Four load rollers under a pallet truck's forks run on smooth indoor floors at up to 1.3 m/s, and each carries as much as 4.3 kN. This part is the roller's running surface, on a steel core 56 mm across and 60 long. Steel plates stand 31 mm either side of the core's middle, the next roller's axle is 100 mm away, the roller's top must stay under 78 mm from the floor when the forks are down, and 800 are needed a year.

A bare steel roller would mark the floor and ring over every joint, while a soft tyre this small would flatten and heat up. I choose a polyurethane rubber of 95 Shore A, cast and cured directly on the steel core. The bond carries the side forces, so no lips or fasteners are needed.

The outside is 74 mm, 4 mm under the height limit and 26 mm from the next roller. That gives a tread 9 mm thick. The width is 58 mm, which leaves 1 mm of core bare at each end and 2 mm to the side plates, so the tread doesn't rub when it bulges under load.

Its shoulders are rounded to 3 mm, because a sharp edge would tear as the truck turns. The flat that remains is 52 mm wide and carries 4300/52 = 83 N per millimetre.

The part in OpenSCAD (millimetres):

```openscad
// Roller tyre.

$fn = 96;

ROLLER_D = 74;
ROLLER_W = 60;
ROLLER_CORE = 56;

outside = ROLLER_D;
core = ROLLER_CORE;
width = ROLLER_W - 2;
shoulder = 3;

// Half the section (radius, z) of the tyre.
module section() {
    hull() {
        translate([core / 2, -width / 2])
            square([(outside - core) / 2 - shoulder, width]);
        for (side = [-1, 1])
            translate([outside / 2 - shoulder, side * (width / 2 - shoulder)])
                circle(r = shoulder);
    }
}

module tyre() {
    rotate_extrude()
        section();
}

tyre();
```
